- Carries one mains outlet in a sliding socket column, leaning back 45 degrees so that a standing user sees into it.
- Datum: the column's front plane at the outlet's centre. The outlet's seat passes through this point.
- Column: an opening 49.6 mm wide, with a groove behind each lip, 1.3 to 3.2 mm deep, out to 29.4 mm from the middle.
- Stack: it stands on a piece 30 mm below the datum and carries one 38 mm above it.
- The column slides in a bore of radius 46.3 mm, whose axis lies 13.5 mm behind the front.
- Outlet: a 45 x 45 mm plate with a round well behind it, 42 mm across. A base behind pulls it tight, with four posts on a 35 x 34.6 mm pattern.
- Load: plugs pushed home with 75 N along the outlet's axis.
- Close to live parts; 60,000 a year.

With the seat centred on the front plane, its lower half stands out and its upper half is sunk in. The nose projects 16.75 mm. Its corners are then about 39 mm from the column's axis, well inside the 46.3 mm bore.

The ceiling of the recess runs parallel to the plug's way in, 25 mm from its axis, so a plug's body passes. A hole of 42.4 mm takes the well. That leaves only 1.3 mm of land at the middle of each side, so the corners do most of the work, and there the base's posts press from behind.

A 75 N push splits into 53 N down, through the 68 mm high body into the stack, and 53 N back, through 1.5 mm fins into the grooves.

It is moulded in flame-retardant PC-ABS with walls of about 2 mm, hollow behind and pulled square to the front. The two mould halves meet in the outlet's hole, so no slide is needed.

The part in CadQuery (millimetres):

```python
"""Angled carrier."""

from math import cos, radians, sin, sqrt
import cadquery as cq

WALL = 2
PLAY = 0.3
WINDOW = 24.8
INSERT, CARRIER_X, FRAME_T, FIN_X, FIN_T = 45, WINDOW - PLAY, 3, 28, 1.5
TILT, OUTLET_PITCH, CARRIER_TOP = 45, 68, 38
CEILING, UNDERSIDE, CREASE_Y = 35.5, -33.5, -8.5  # where the two slopes meet the front; the line across the underside
WELL_D = 39
WELL_WALL = 1.5


def both_sides(points):
    return [*points, *[(-x, y) for x, y in reversed(points)]]


def prism(points, plane="YZ", half=70):
    """An outline drawn through the whole piece."""
    return cq.Workplane(plane).polyline(points).close().extrude(half, both=True)


def seat_plane():
    return cq.Plane(origin=(0, 0, 0), xDir=(1, 0, 0), normal=(0, -cos(radians(TILT)), sin(radians(TILT))))


def carrier_recess():
    plan = both_sides([(INSERT / 2 + 0.4, 0), (INSERT / 2 + 0.15, CEILING / 2)])
    return prism([(0, 0), (CEILING / 2, CEILING / 2), (0, CEILING)]).intersect(prism(plan, "XY"))


def carrier_hollow():
    behind, under, over = WALL * sqrt(2), UNDERSIDE + 2.3, CARRIER_TOP + 0.5
    side = [((over + behind) / 2, (over - behind) / 2), ((under + behind) / 2, (under - behind) / 2), (-0.2, under + 0.2), (-0.2, -36), (30, -42), (30, 44), (-1, over + 1)]
    return prism(side).intersect(prism(both_sides([(INSERT / 2 - 0.4, -17), (INSERT / 2 + 0.15, 30)]), "XY"))


behind, over, bottom = WALL * sqrt(2), CARRIER_TOP + 0.5, CARRIER_TOP - OUTLET_PITCH
side = [(UNDERSIDE / 2, UNDERSIDE / 2), (0, 0), (0, CARRIER_TOP), (FRAME_T, CARRIER_TOP), (FRAME_T, over - FRAME_T), ((over + behind) / 2, (over - behind) / 2),
        (FRAME_T, FRAME_T - behind), (FRAME_T, bottom), (0, bottom), (-0.2, bottom - 0.2), (-0.2, UNDERSIDE + 1), (-1, UNDERSIDE + 1),
        (CREASE_Y + 0.7, UNDERSIDE - CREASE_Y - 0.7), (CREASE_Y + 0.7, UNDERSIDE - CREASE_Y - 0.05), (CREASE_Y, UNDERSIDE - CREASE_Y)]
plan = [(CARRIER_X - 0.2, -17), (CARRIER_X, 0), (CARRIER_X, FRAME_T - FIN_T), (FIN_X, FRAME_T - FIN_T), (FIN_X, FRAME_T), (CARRIER_X, FRAME_T), (CARRIER_X - 0.2, 21)]

well = cq.Workplane(seat_plane()).circle(WELL_D / 2 + WELL_WALL + 0.2).extrude(-WALL)
carrier = (
    prism(side)
    .intersect(prism(both_sides(plan), "XY"))
    .cut(carrier_recess())
    .cut(carrier_hollow())
    .cut(well)
)

result = carrier
```
